One shaft is to serve every driven wheel of a gantry, belt pulleys and rack pinions alike. Each wheel runs in a housing 90 mm wide; measure from its middle.

- The wheel is 29 mm wide and centred, with a 26 mm bore and a keyway for an 8 x 7 x 25 key.
- Two ball bearings, 25 mm bore and 12 mm wide, have their inner faces 27 mm either side of the middle. On one side a loose sleeve fills the space between wheel and bearing.
- A motor, gearbox or brake is bolted to either side of the housing. Its 14 mm shaft, with a 5 mm key 25 mm long that stands 2 mm proud, reaches 37 mm in from the housing's face.

The wheel is put in first; the shaft follows from one side, through a 47 mm bearing bore. The worst torque is 40 N m, when a brake acts through a gearbox. We use 160 a year.

I make it hollow, so that the 14 mm shaft plugs straight in and no coupling is needed. The bore and its 5 mm keyway run right through, so either end can be driven.

It is turned from C45, 84 mm long, which leaves 3 mm to each housing face. The 25 mm journals are 0.01 mm over size, for a tight inner ring. The wheel's seat is 25.98 mm, so the wheel passes over the journal and slides on. A 31 mm collar stops the wheel on one side and a bearing on the other.

The wheel's key seat is milled opposite the bore's keyway. The keyway reaches 9.3 mm from the axis and the seat's floor lies at 9 mm, so on the same side they would break into each other.

At 40 N m the 5 mm key presses with 40,000 / 7 / (20 x 2) = 143 MPa, which C45 takes.

The model, in CadQuery:

```python
"""Drive shaft."""

import cadquery as cq

SHAFT_D, WHEEL_SEAT, SHAFT_HALF, COLLAR_D, HUB_HALF = 25, 26, 42, 31, 14.5
BEARING_Y = 27
JOURNAL_FIT = 0.01
WHEEL_FIT = 0.02
KEY, KEY_L, KEYWAY = 5, 25, 2.3  # DIN 6885 for a 14 shaft
WHEEL_KEY = 8
WHEEL_KEY_SEAT = 4
MOTOR_SHAFT = 14

SHAFT_LEAD = 0.5
WHEEL_KEY_FLOOR = WHEEL_SEAT / 2 - WHEEL_KEY_SEAT

r, seat, lead = (SHAFT_D + JOURNAL_FIT) / 2, (WHEEL_SEAT - WHEEL_FIT) / 2, SHAFT_LEAD
shaft = (
    cq.Workplane("XZ")
    .polyline([
        (0, -SHAFT_HALF),
        (r - lead, -SHAFT_HALF),
        (r, lead - SHAFT_HALF),
        (r, -HUB_HALF),
        (seat, lead - HUB_HALF),
        (seat, HUB_HALF),
        (COLLAR_D / 2, HUB_HALF),
        (COLLAR_D / 2, BEARING_Y),
        (r, BEARING_Y),
        (r, SHAFT_HALF - lead),
        (r - lead, SHAFT_HALF),
        (0, SHAFT_HALF),
    ])
    .close()
    .revolve(360, (0, 0, 0), (0, 1, 0))
    .faces(">Z")
    .workplane()
    .hole(MOTOR_SHAFT)
)

keyway = cq.Workplane("XY").box(MOTOR_SHAFT / 2 + KEYWAY, KEY, 2 * SHAFT_HALF, centered=(False, True, True))

# the key's seat, opposite the motor's keyway
key_seat = (
    cq.Workplane("YZ")
    .workplane(offset=-WHEEL_KEY_FLOOR)
    .slot2D(KEY_L, WHEEL_KEY, 90)
    .extrude(-WHEEL_KEY)
)

result = shaft.cut(keyway).cut(key_seat)
```
